Design the compound gear that drives a small servo's output wheel. Its own wheel's underside is z 0.

- Driver, on the −x side: steel pinion, 10 teeth, module 0.25, 20°, shift +0.4, centre distance 6.395, teeth from z −0.4 to 1.4. Ratio 4.1:1.
- Driven, on the +x side: steel wheel, 30 teeth, module 0.35, shift −0.4, centre distance 7.02, z 1.5 to 3.9. Ratio 3:1.
- It spins on a fixed, hardened Ø1.2 pin. Another gear's collar ends at z −0.1 and the case roof is at z 4.1; both take thrust.
- A bearing overhangs the wheel from z 1.4.

At stall 87 mN·m comes in; free speed is about 216 rpm, in both directions. The teeth, the pin and the thrust faces are greased. The yearly number is 200,000.

The ratios settle the teeth: 41 on the wheel and 10 on the pinion. At stall the wheel carries 87 / 5.125 = 17 N. With a 1.2 face, module 0.25 and a form factor near 0.25, its roots see about 225 MPa, so plastic is out and I choose hardened 42CrMo4.

The pinion stands directly on a wheel more than twice its diameter, so a hob has no room to run out. Metal injection moulding makes both in one shot.

- The wheel is 1.2 thick, 0.2 below the overhanging bearing. Between Ø4.8 and Ø8 it is cored to a 0.6 web, which saves steel.
- Pinion teeth are shifted +0.4 and the wheel's −0.4 to match their partners. The pinion reaches z 3.9, level with the driven wheel.
- A plain collar ends at z 4.0, so the roof touches the collar and not the teeth.
- The bore is reamed to Ø1.22 and runs straight on the pin.

The part in CadQuery (millimetres):

```python
"""Third gear."""

import math
import cadquery as cq

TOP_Z = 28.0
ROOF = 1.0
BORE_LEAD_IN = 0.2


class Stage:
    def __init__(self, module, pinion, wheel, z, face, addendum, thinning):
        self.module = module
        self.pinion = pinion
        self.wheel = wheel
        self.z = z  # underside of the wheel
        self.face = face  # width of the wheel
        self.addendum = addendum  # of the pinion in modules, topped for a tip land
        self.thinning = thinning  # of the wheel's teeth in modules: most where the output feels it least

    @property
    def top(self):
        return self.z + self.face


PRESSURE_ANGLE, SHIFT, ADDENDUM, DEDENDUM, THINNING = 20.0, 0.4, 1.0, 1.25, 0.03  # in modules, THINNING of the pinions
END_PLAY = 0.1
STAGE_3 = Stage(0.25, 10, 41, 22.9, 1.2, 0.95, 0.1)  # gear 2 to gear 3
STAGE_4 = Stage(0.35, 10, 30, 24.4, 2.4, 0.95, 0.03)  # gear 3 to output
WEB_IN_D, WEB_OUT_D, WEB_T = 4.8, 8.0, 0.6  # the wheels are cored to a web
MIDDLE_PIN_D = 1.2
GEAR_PLAY = 0.02
CEILING_Z = TOP_Z - ROOF


def level(z):
    return cq.Workplane("XY", origin=(0, 0, z))


def polar(r, degrees):
    return r * math.cos(math.radians(degrees)), r * math.sin(math.radians(degrees))


def involute_teeth(plane, module, teeth, shift, addendum, thinning, aim):
    """A spur gear's outline, with a tooth pointing at aim."""
    alpha, step = math.radians(PRESSURE_ANGLE), 360 / teeth
    pitch_r = module * teeth / 2
    base_r, tip_r, root_r = pitch_r * math.cos(alpha), pitch_r + module * (addendum + shift), pitch_r - module * (DEDENDUM - shift)
    foot_r = root_r + 0.15 * module
    start_r = max(base_r, foot_r)
    flank_r = start_r + 0.45 * (tip_r - start_r)

    def half(r):
        roll = math.acos(min(base_r / r, 1))
        return math.degrees((math.pi / 2 + 2 * shift * math.tan(alpha) - thinning) / teeth + math.tan(alpha) - alpha - math.tan(roll) + roll)

    outline = plane.moveTo(*polar(foot_r, aim - half(start_r)))
    for middle in (aim + k * step for k in range(teeth)):
        if start_r > foot_r:
            outline = outline.lineTo(*polar(start_r, middle - half(start_r)))
        outline = (
            outline.threePointArc(polar(flank_r, middle - half(flank_r)), polar(tip_r, middle - half(tip_r)))
            .threePointArc(polar(tip_r, middle), polar(tip_r, middle + half(tip_r)))
            .threePointArc(polar(flank_r, middle + half(flank_r)), polar(start_r, middle + half(start_r)))
        )
        if start_r > foot_r:
            outline = outline.lineTo(*polar(foot_r, middle + half(start_r)))
        outline = outline.threePointArc(polar(root_r, middle + step / 2), polar(foot_r, middle + step - half(start_r)))
    return outline.close()


def pinion_outline(plane, stage, toward):
    return involute_teeth(plane, stage.module, stage.pinion, SHIFT, stage.addendum, THINNING, toward)


def wheel_outline(plane, stage, toward):
    return involute_teeth(plane, stage.module, stage.wheel, -SHIFT, ADDENDUM, stage.thinning, toward + 180 / stage.wheel)


driven = STAGE_3
toward_driver = 180
driving = STAGE_4
toward_wheel = 0
top = CEILING_Z - END_PLAY
pin = MIDDLE_PIN_D

hub_r = driving.module * (driving.pinion / 2 - DEDENDUM + SHIFT) - END_PLAY / 2

wheel = wheel_outline(level(0), driven, toward_driver).extrude(driven.face)
web = level(WEB_T).circle(WEB_OUT_D / 2).circle(WEB_IN_D / 2).extrude(driven.face)
pinion = pinion_outline(level(driven.face), driving, toward_wheel).extrude(top - END_PLAY - driven.top)
hub = level(0).circle(hub_r).extrude(top - driven.z)
bore = level(0).circle((pin + GEAR_PLAY) / 2).extrude(top - driven.z)

gear = wheel.cut(web).union(pinion).union(hub).cut(bore)
gear = gear.faces("<Z").edges(cq.selectors.NearestToPointSelector((0, 0, 0))).chamfer(BORE_LEAD_IN)

result = gear
```
